Four small pieces hang a 25 kg mesh guard on two steel columns. Please design one that serves all four corners.

Looking at the guard's edge from the front: its upright is a steel tube, 20 mm wide. Then comes a 5 mm gap, then the column. The tube's front and the column's front lie in one plane. The column has an M5 thread 30 mm in from its edge.

The guard must come off with one screw at each corner. If someone pushes from inside the machine, 300 N may come on a single corner. Indoors, damp, painted like the guard. 24 a year.

Both fronts lie in one plane, so a flat plate does it, with no bend. It laps the whole 20 mm of the tube, crosses the gap, and goes on 22 mm past the screw: 77 mm long in all. The tube's end is welded, and the other has a 5.5 mm hole for the M5 screw.

A push from inside lifts the plate off the column and bends it about the screw. The lever from the tube's edge is 35 mm, so 300 N gives 10,500 N mm. With 60 mm of height and 3 mm of thickness, 82 mm³ is left beside the hole, and the stress is 128 MPa. S235 takes that. At 2 mm it would be 289 MPa, and the plate would stay bent.

The plate is symmetrical about its screw's level, so turned over it fits the other side. It is laser-cut with 5 mm corners.

CAD program (FreeCAD, mm):

```python
"""Guard tab."""

import FreeCAD as App
import Part
from FreeCAD import Vector

CLEAR = {3: 3.4, 4: 4.5, 5: 5.5, 6: 6.6, 8: 9, 10: 11, 12: 13.5, 16: 17.5, 20: 22}  # ISO 273 clearance holes
GUARD_TUBE = (20, 40, 2)  # w, h, wall
GUARD_HALF = 715
TAB_X = 750
TAB_T = 3


def rectangle(x0, x1, y0, y1, length, r=5):
    """A plate with rounded corners."""
    plate = Part.makeBox(x1 - x0, y1 - y0, length, Vector(x0, y0, 0))
    corners = [e for e in plate.Edges if e.BoundBox.ZLength > length / 2]
    return plate.makeFillet(r, corners)


tab = rectangle(GUARD_HALF - GUARD_TUBE[0] - TAB_X, 22, -30, 30, TAB_T)
tab = tab.cut(Part.makeCylinder(CLEAR[5] / 2, TAB_T + 2, Vector(0, 0, -1)))

result = tab
Part.show(result)
```
